Two flexing cables, 6 and 5 mm thick, hang in a loop between a robot's frame and its lifting plate, which rises 60 mm, and something fixed to the plate must hold their moving ends. Measured from the robot's middle, x to the rear and y to the right, and from the floor with the lift down, the plate's steel underside is at 249 mm and the cables should leave downward near x = 210, y = -70, z = 154 mm; a motor's gearbox reaches y = -30, a rib x = 126, and a fixed shelf begins at y = -82 and at x = 217 mm. A screw with an 18 mm head that ends at x = 151 mm, its axis lengthwise at y = -72, z = 220 mm, must stay open to a driver from the rear. The load is only the cables' weight, indoors; 300 are made a year.

A straight strip down from the plate at y = -70 mm would stand right in front of the screw's head. So the hanger starts at y = -45 mm, drops past the screw, and steps outward by 25 mm at 45° between 222 and 197 mm. The sheet then passes about 16 mm from the screw's axis, against a head radius of 9 mm.

It is 3 mm S235, laser-cut, bent twice to a 3 mm inside radius and welded to the underside of the plate. The cables weigh little, so the thickness serves welding and handling more than strength.

The strip is 53 mm wide, from x = 161 to 214 mm, and ends at z = 146 mm, just below the ties. Two 7 mm holes at z = 154 mm take the ties. One cable lies on each face, so they do not rub on each other. The lower corners are rounded by 3 mm to spare the cables. That alone would leave the long lower edges sharp, and the cables cross these on both faces and would chafe there as the loop moves. So they are rounded too, by 1 mm, before the hanger is painted; this rounding runs on round the corners and up the sides to the plate.

The part in build123d (millimetres):

```python
"""Cable hanger. It is joggled inward at the top, to let a driver reach the screw beside it."""

from build123d import *

LIFT_Z = 249
HANGER_X, HANGER_Y, HANGER_Z, TIE_HOLE = (161, 214), -70, 146, 7  # the turn motor's two cables are tied on the faces of a hanger under the lift plate
HANGER_T, HANGER_KNEE, HANGER_STEP = 3, 197, 25
LOOP_Z = (148, 154)
X, Y, Z = Vector(1, 0, 0), Vector(0, 1, 0), Vector(0, 0, 1)
DOWN = (Align.CENTER, Align.CENTER, Align.MAX)


def facing(point, way, across=None):
    """A place whose z axis points along way. If way is level, its y axis is up unless across gives its x axis."""
    way = Vector(way)
    return Plane(point, x_dir=across or (X if abs(way.Z) > 0.9 else Z.cross(way)), z_dir=way).location


def bores(places, diameter, depth):
    with Locations(*places):
        Cylinder(diameter / 2, depth, align=DOWN, mode=Mode.SUBTRACT)


def folded(points, thickness, radius):
    """The section of a sheet whose middle runs through the points, bent to an inside radius."""
    with BuildSketch() as section:
        with BuildLine():
            FilletPolyline(*points, radius=radius + thickness / 2)
        trace(line_width=thickness)
    return section.sketch


(near, far), root = HANGER_X, HANGER_Y + HANGER_STEP
section = folded([(HANGER_Y, HANGER_Z), (HANGER_Y, HANGER_KNEE), (root, HANGER_KNEE + HANGER_STEP), (root, LIFT_Z)], HANGER_T, HANGER_T)
with BuildPart() as part:
    extrude(Plane.YZ.offset(near) * section, far - near, dir=X)
    fillet(part.edges().filter_by(Axis.Y).group_by(Axis.Z)[0], 3)
    fillet(part.edges().filter_by(Axis.X).group_by(Axis.Z)[0], 1)  # the cables cross these edges; the rounding runs on up the sides
    bores([facing((x, HANGER_Y + HANGER_T / 2, LOOP_Z[1]), Y) for x in (near + 2 * TIE_HOLE, far - 2 * TIE_HOLE)], TIE_HOLE, HANGER_T)

result = part.part
```
